The dark face plate of a toy robot fills a window in the front of its head, a rounded form of 18.4 mm half width and 17.1 mm half height with a 1.2 mm wall; from the head's centre, with the front toward −y, the window is 27.4 mm wide and runs from z = −9.6 to 13.4, inside a bezel 0.3 mm proud. Two eyes at x = ±6.5, z = 4.5 must shine through it from a lens cemented behind, and a microphone boom outside sends a 2.2 mm peg through it at x = 3.5, z = −2.6, which is melted to a 3.6 mm head against a seat at y = −16.1 and may be pulled forward with 70 N. The plate goes in from behind and must not come out forward; 200,000 are made each year.

Since the boom's pull tries to draw the plate out through its window, the plate has a rim that laps about 0.5 mm behind the window's edge all round. It is moulded in black ABS, 1.2 mm thick, follows the head's curve and lies flush with the bezel, with a gap of 0.1 to 0.2 mm at the edge, which its draft needs.

Each eye is a ring 7.8 mm across and 1.1 mm wide, cut right through. Four bridges 0.9 mm wide interrupt it; without them the disc in the middle would fall out. The lens can fill the openings from behind.

Behind the peg's hole the curved wall thickens to a flat seat 4.2 mm across, so that the melted head bears evenly. The hole is 2.4 mm, which leaves 5.7 mm² under the head: 70 / 5.7 = 12 MPa, well within what ABS bears. All openings run fore and aft, so the mould needs no slide.

CAD program (CadQuery, mm):

```python
"""Visor."""

import cadquery as cq

SIDES = (1, -1)  # left, right
FAR = 40
WALL = 1.2
RIB = 1.1
DRAFT = 1
FIT, SLIP = 0.05, 0.1  # a side: at the window's edge, where the draft adds to it; round the boom's peg
BOND = 0.02  # cement under a flange
LEAD_IN = 0.3
HEAD_R = 18.4
HEAD_RISE = 17.1
VISOR = [(0, 13.4), (12.8, 8.9), (13.7, 1.5), (12.1, -8.0), (0, -9.6)]  # half outline: x, z
VISOR_CORNER_R = 2
VISOR_PROUD = 0.3
FACE_Y, VISOR_LAP = 5.7, 0.6  # the visor's rim behind the window
EYE_X, EYE_Z, EYE_R, EYE_RING_W, EYE_GAP = 6.5, 4.5, 3.9, 1.1, 0.9
BOOM_Z = -2.6
BOOM_PEG_X = 3.5
BOOM_PEG_D = 2.2
BOOM_SEAT_Y = -16.1
BOOM_HEAD_D = 3.6


def face_prism(outline, y=FACE_Y, draft=0):
    """An outline in x and z, drawn forward from y ahead of the head's centre."""
    return (
        cq.Workplane("XZ", origin=(0, -y, 0))
        .placeSketch(outline)
        .extrude(FAR / 2, taper=draft)
    )


def skull(inset=0):
    return (
        cq.Workplane("XZ")
        .ellipseArc(HEAD_R - inset, HEAD_RISE - inset, -90, 90, startAtCurrent=False)
        .close()
        .revolve(360, (0, 0, 0), (0, 1, 0))
    )


def visor_outline(grow):
    brow, temple, cheek, jaw, chin = VISOR
    outline = (
        cq.Workplane("XY")
        .moveTo(*temple)
        .threePointArc(brow, (-temple[0], temple[1]))
        .threePointArc((-cheek[0], cheek[1]), (-jaw[0], jaw[1]))
        .threePointArc(chin, jaw)
        .threePointArc(cheek, temple)
        .close()
        .val()
    )
    outline = outline.fillet2D(VISOR_CORNER_R, outline.Vertices())
    return cq.Sketch().face(outline.offset2D(grow, "arc")[0])


def eye_rings():
    return (
        cq.Sketch()
        .push([(side * EYE_X, EYE_Z) for side in SIDES])
        .circle(EYE_R)
        .circle(EYE_R - EYE_RING_W, mode="s")
        .rect(2 * EYE_R + 1, EYE_GAP, mode="s")
        .rect(EYE_GAP, 2 * EYE_R + 1, mode="s")
        .reset()
    )


def skull_patch(inset, outline, y=FACE_Y, draft=0):
    return skull(inset).intersect(face_prism(outline, y, draft))


peg = (BOOM_PEG_X, BOOM_SEAT_Y, BOOM_Z)

# the seat of the boom's staked head
seat = (
    cq.Workplane("XZ", origin=peg)
    .circle(BOOM_HEAD_D / 2 + LEAD_IN)
    .extrude(HEAD_R, taper=-DRAFT)
)
room = skull_patch(WALL - VISOR_PROUD, visor_outline(-RIB), FACE_Y - 1, DRAFT).cut(seat)

peg_hole = cq.Workplane("XZ", origin=peg).circle(BOOM_PEG_D / 2 + SLIP).extrude(HEAD_R)
visor = (
    skull_patch(-VISOR_PROUD, visor_outline(-FIT), FACE_Y + 1, DRAFT)
    .union(skull_patch(WALL + BOND, visor_outline(VISOR_LAP), FACE_Y, DRAFT))
    .cut(room)
    .cut(face_prism(eye_rings()))  # the windows through which the eyes shine
    .cut(peg_hole)
)

result = visor
```
